This shell closes the body over four finger drives on the back of a hand. Heights count away from the hand from the drives' middle plane, x to the wrist, y to the little finger (mm). The drives' tails are 7.6 high; their 3.9 trunnions end at 9.9, at x 29.5, 23.5, 24.5 and 30.5, 20.6 and 1.5° apart; their 15.5 wide necks, 9.5 high and 6.1 to 10.5 ahead, swing 5°. A base meets it at height 2.1 at x 17, rising 2.2° toward the wrist, with 1.6 × 12 tapping screws from the hand's side at 39.5, ±41.9 and 75.5, ±36.8. It carries a battery of 36 × 55 × 7.2 that may swell by 0.7, under a 0.5 guard sheet, and lets through a 12 wide stop button at 79.5, −20, a 9 wide start button at 79.5, 5, a 2 mm lamp at 77, −2.2 and the 5 wide strain relief of a 3.4 cable at the rear, y −14; 5,000 are needed yearly.

The height is a stack over the drives' tails: 7.6 mm of tail, 0.8 clearance, 0.5 guard, 0.7 for swelling, 7.2 battery, 0.5 tape and a 2.2 wall. That puts the outer face at 19.5 mm.

The cover is moulded in PC-ABS in a two-plate tool whose core also shuts off the windows and the cable notch. The sockets for the trunnions must reach down from the roof. As solid posts they would sink the outer face, so each is cored out above its bore to an even wall.

Two ribs, 8.4 mm high, carry the guard sheet, which keeps the drives off the battery. The buttons pass holes 0.7 mm wider than themselves. Sleeves reach 1.8 mm further in than the wall and guide the caps when they are pressed off centre. The screws cut their own threads in 4 mm bosses, so no metal shows on this side.

CAD program (build123d, mm):

```python
"""Housing cover, in the hand frame: x to the wrist, y to the little finger, z toward the hand, so that heights away from the hand are negative z.
The pod is the thumb drive's own housing; the same functions make its shells."""

import math
from functools import cache
from build123d import *

FINGER_PITCH, FAN = 20.6, 1.5  # from one finger drive to the next, mm and degrees
FINGERS = {"index": 0, "middle": -6, "ring": -5, "little": 1}  # how far each drive stands behind the index drive
DRAFT = 1
END_PLAY = 0.3
CASE_Z = 7.75
NECK_Y = 9.5
TAIL_Y = 7.6
SCREW_L = 12
SCREW_PILOT = 1.25
SCREW_CLEAR = 1.8
PIVOT_X, PIVOT_D, PIVOT_Y = 29.5, 4, 9.9  # splay trunnions
WALL, SEAM_GAP, LIP_H, LIP_PLAY, SEAM_TILT, CROWN_X = 2.2, 0.3, 1.1, 0.2, 2.2, 45
SEAM = Plane((17, 0, -2.1), x_dir=Vector(1, 0, 0).rotate(Axis.Y, SEAM_TILT), z_dir=Vector(0, 0, 1).rotate(Axis.Y, SEAM_TILT))
HOUSING = dict(front=17, rear=92.5, side=[(24.5, 44.2), (55, 44.4), (90, 35.2)], corners=(3, 3.5))
BASE_FORM = dict(depth=15.1, side=11, front=4, rear=4.5, power=3.9)  # depth, and how far each wall rounds in
COVER_FORM = dict(depth=-16.3, side=17, front=3, rear=5, power=2.7, lean=SEAM_TILT)  # it grows shallower toward the wrist
HOUSING_SCREWS = [(x, s * y) for x, y in ((39.5, 41.9), (75.5, 36.8)) for s in (1, -1)]
WELL_D, WELL_FLOOR, WINDOW_PLAY, SOCKET_D = 3.2, 5.3, 1.15, 6.6
RELIEF_D = 5
RELIEF_Y = -14
LAMP_AT = (77, -2.2)
BUTTONS, CAPS = {"stop": (79.5, -20), "start": (79.5, 5)}, {"stop": 12, "start": 9}  # places and diameters
SLEEVE_L = 1.8
CELL, CELL_X, TAPE_T, SWELL = (36, 52, 7.2), 52.5, 0.5, 0.7
GUARD, GUARD_Y, FENCE_T = (37, 60, 0.5), 1.5, 1.2  # a sheet on two ribs keeps the drives' tails off the pack
POD_SEAM = Plane.XY.offset(4)
POD = dict(front=7, rear=66, side=[(7, 14.2), (38, 18.6), (63, 15.4)], corners=(3.5, 12), face=17, edge=2.5)  # a dome, cut off flat round the window
POD_BASE_FORM = dict(depth=8.2, side=5.5, front=3, rear=6, power=2.6)
POD_COVER_FORM = dict(depth=-20.5, side=18.5, front=23, rear=26, power=2.25)
POD_EXIT = (63.6, -7.5)
POD_EXIT_TURN = -14


def polar(r, degrees):
    return Vector(r * math.cos(math.radians(degrees)), r * math.sin(math.radians(degrees)))


def tan(degrees):
    return math.tan(math.radians(degrees))


def post(at, d, z0, z1, taper=DRAFT / 2):
    """A round boss or core pin from z0, where it is d across, narrowing toward z1."""
    return Solid.make_cone(d / 2, d / 2 - abs(z1 - z0) * tan(taper), abs(z1 - z0), Plane((*at, z0), z_dir=(0, 0, z1 - z0)))


def pin(at, d, z0, z1):
    return Solid.make_cylinder(d / 2, abs(z1 - z0), Plane((*at, z0), z_dir=(0, 0, z1 - z0)))


def block(at, size, z0, z1, taper=DRAFT / 2):
    """A rib or window from z0, where it has this size, narrowing toward z1."""
    less = 2 * abs(z1 - z0) * tan(taper)
    return Solid.make_loft([Pos(*at, z) * Wire.make_rect(size[0] - k, size[1] - k) for z, k in ((z0, 0), (z1, less))], ruled=True)


def plan(shape, side, front, rear):
    """An outline of four arcs with round corners, drawn in by these amounts."""
    widest = max(y for _, y in shape["side"])
    narrower, shorter = 1 - side / widest, 1 - (front + rear) / (shape["rear"] - shape["front"])
    at = lambda x, y: Vector(shape["front"] + front + (x - shape["front"]) * shorter, y * narrower)
    (corner_x, corner_y), *rest = shape["side"]
    left, right = ([at(x, s * y) for x, y in [(shape["front"] + (corner_x - shape["front"]) * narrower ** 2, corner_y), *rest]] for s in (1, -1))  # the front keeps its radius
    face = Face(Wire([Edge.make_three_point_arc(*points) for points in
                      (right, (right[2], at(shape["rear"], 0), left[2]), left[::-1], (left[0], at(shape["front"] - 0.2, 0), right[0]))]))
    for radius, corners in zip(shape["corners"], (slice(2), slice(-2, None))):
        face = face.fillet_2d(radius * min(narrower, shorter) ** 1.5, face.vertices().sort_by(Axis.X)[corners])
    return face


def on_seam(seam, face, level):
    """An outline laid parallel to the seam, straight above its place in plan."""
    return Pos(0, 0, level) * seam.location * Pos(-seam.origin.X, 0) * face.outer_wire()


def seam_z(seam, x, level=0.0):
    return seam.origin.Z + level + (x - seam.origin.X) * seam.x_dir.Z / seam.x_dir.X


SHELLS = {"base": (HOUSING, BASE_FORM, SEAM), "cover": (HOUSING, COVER_FORM, SEAM), "pod base": (POD, POD_BASE_FORM, POD_SEAM), "pod cover": (POD, POD_COVER_FORM, POD_SEAM)}


def faced(name, body, inset, draft):
    """The pod's front is cut flat, and the edge of that face is rounded."""
    shape, form, seam = SHELLS[name]
    if "face" not in shape:
        return body
    face = Plane((shape["face"] + inset, 0, seam.origin.Z), z_dir=(1, 0, -math.copysign(tan(draft), form["depth"])))
    body = body.split(face).solid()
    edges = body.faces().filter_by(face)[0].edges().sort_by(Axis.Z, reverse=form["depth"] < 0)
    rim = edges[1:] if draft else edges[1:-1]
    return body.fillet(shape["edge"] - inset, rim) if inset < WALL else body


@cache
def shell(name, wall=0.0):
    """The outer body of a shell, lofted from its seam; with a wall, the room inside, which runs on past the seam."""
    shape, form, seam = SHELLS[name]
    way, sections = math.copysign(1, form["depth"]), []
    for height in (-0.35, -0.15, 0.05, 0.25, 0.43, 0.6, 0.74, 0.85, 0.93, 0.975, 1):
        drawn_in = 1 - (1 - (0.99 * max(height, 0)) ** form["power"]) ** (1 / form["power"])
        level = (abs(form["depth"]) - wall) * height
        insets = [wall + (form[k] - wall) * drawn_in + level * tan(1.5 * DRAFT) for k in ("side", "front", "rear")]
        lean = form.get("lean", 0) * max(height, 0)
        leaning = Plane((CROWN_X, 0, seam_z(seam, CROWN_X)), x_dir=seam.x_dir.rotate(Axis.Y, -lean), z_dir=seam.z_dir.rotate(Axis.Y, -lean))
        sections.append(on_seam(leaning, plan(shape, *insets), way * level))
    return faced(name, Solid.make_loft(sections), wall, 1.5 * DRAFT)


def slab(name, inset, start, end):
    """The plan drawn in by inset, between two levels over the seam."""
    shape, _, seam = SHELLS[name]
    return faced(name, Solid.make_loft([on_seam(seam, plan(shape, inset, inset, inset), level) for level in (start, end)], ruled=True), inset, 0)


def past_seam(name, level):
    """All that lies on the other shell's side of this level."""
    _, form, seam = SHELLS[name]
    return Solid.extrude(Pos(0, 0, level) * seam.location * Face.make_rect(400, 400), (0, 0, -math.copysign(60, form["depth"])))


def half_shell(name, inside):
    """A base has a lip that enters the rebate of its cover; inside are its bosses and ribs."""
    shape, base = SHELLS[name][0], SHELLS[name][1]["depth"] > 0
    room = shell(name, WALL).cut(*inside)
    skin = shell(name).cut(past_seam(name, 0 if base else -SEAM_GAP))
    if base:
        lip = slab(name, (WALL + LIP_PLAY) / 2, 0.5, -LIP_H).cut(block((shape.get("face", shape["front"]), 0), (12, 120), -20, 20, 0))  # none along the windows
        return skin.fuse(lip).cut(room)
    return skin.cut(room).cut(slab(name, (WALL - LIP_PLAY) / 2, 1, -LIP_H))


def pivot_frame(finger):
    """In the hand frame, at a finger's splay axis."""
    place = list(FINGERS).index(finger) - 1.5
    return Pos(FINGERS[finger] + PIVOT_X, place * FINGER_PITCH) * Rot(0, 0, -place * FAN)


def window(pivot, way, play=WINDOW_PLAY, gap=0.35):
    """The mouth through which a drive leaves: from beyond the seam toward +z (way 1) or -z."""
    half, top = CASE_Z + play, way * (NECK_Y + gap)
    face = Face(Wire.make_polygon([(0, s * (half + abs(z - top) * tan(DRAFT)), z) for z, s in ((top, 1), (top, -1), (-way * 12, -1), (-way * 12, 1))]))
    face = face.fillet_2d(1.5, [v for v in face.vertices() if abs(v.Z - top) < 0.01])
    return (pivot * Solid.extrude(face, (-40, 0, 0))).cut(socket(pivot, way, way * 14)[0])


def socket(pivot, way, floor):
    """The boss in which a trunnion turns, and its bore."""
    at, top = (pivot.position.X, pivot.position.Y), way * (TAIL_Y + END_PLAY / 2)
    return post(at, SOCKET_D, top, floor, -DRAFT / 2), post(at, PIVOT_D + 0.15, top - way, way * (PIVOT_Y + END_PLAY), 0.1)


def wells(name, places, margin=0.0):
    floor = lambda x: seam_z(SHELLS[name][2], x, WELL_FLOOR)
    return [post(at, WELL_D + 2 * margin, floor(at[0]) - margin, 20, -DRAFT / 2) for at in places]


def screwed(name, places):
    """The bosses of the screws that close a shell, and their holes."""
    _, form, seam = SHELLS[name]
    face = lambda x: seam_z(seam, x, -LIP_H)
    if form["depth"] > 0:
        bosses = [post(at, WELL_D + 2, face(at[0]) - 1, 20, -DRAFT / 2).cut(past_seam(name, -LIP_H)) for at in places]
        return bosses, [*wells(name, places), *[post(at, SCREW_CLEAR + 0.2, face(at[0]) - 1, face(at[0]) + 8, 0.7 * DRAFT) for at in places]]
    deepest = lambda x: seam_z(seam, x, WELL_FLOOR) - SCREW_L - 0.7
    return [post(at, 4, face(at[0]) + 3, -30, -DRAFT / 2) for at in places], [post(at, SCREW_PILOT + 0.05, face(at[0]) + 1, deepest(at[0])) for at in places]


RELIEF_PLACES = {"housing": Plane((91, RELIEF_Y, seam_z(SEAM, 91, -SEAM_GAP)), x_dir=(0, 0, 1), z_dir=(1, -0.06, 0)),
                 "pod": Plane((*POD_EXIT, seam_z(POD_SEAM, 0, -SEAM_GAP)), x_dir=(0, 0, -1), z_dir=polar(1, POD_EXIT_TURN))}


def relief_hole(where):
    return RELIEF_PLACES[where] * pin((0, 0), RELIEF_D, -2.6, 50)


def cored_socket(pivot, depth):
    """A cover's tall socket, cored out to an even wall."""
    boss, bore = socket(pivot, -1, -30)
    return boss, bore.fuse(post((pivot.position.X, pivot.position.Y), PIVOT_D - 0.4, -PIVOT_Y, depth))


COVER_TOP = seam_z(SEAM, CROWN_X, COVER_FORM["depth"])
GUARD_Z = COVER_TOP + WALL + TAPE_T + CELL[2] + SWELL

pivots = [pivot_frame(f) for f in FINGERS]
sockets, (bosses, holes) = [cored_socket(p, -17) for p in pivots], screwed("cover", HOUSING_SCREWS)
sleeves = [post(BUTTONS[name], d + 3, COVER_TOP + WALL + SLEEVE_L, COVER_TOP, -DRAFT / 2) for name, d in CAPS.items()]
fence = [block((CELL_X - 1, GUARD_Y + s * (GUARD[1] - FENCE_T - 1) / 2), (CELL[0] - 8, FENCE_T), GUARD_Z, COVER_TOP, -DRAFT / 2) for s in (1, -1)]
body = half_shell("cover", [*[s[0] for s in sockets], *bosses, *sleeves, *fence])
cuts = [*[window(p, -1) for p in pivots], *[s[1] for s in sockets], *holes, relief_hole("housing")]
with BuildPart() as cover:
    add(body)
    add(cuts, mode=Mode.SUBTRACT)
    add([post(BUTTONS[name], d + 0.7, COVER_TOP + 5, COVER_TOP - 2) for name, d in CAPS.items()], mode=Mode.SUBTRACT)
    add(pin(LAMP_AT, 2.15, -15, -30), mode=Mode.SUBTRACT)

result = cover.part
```
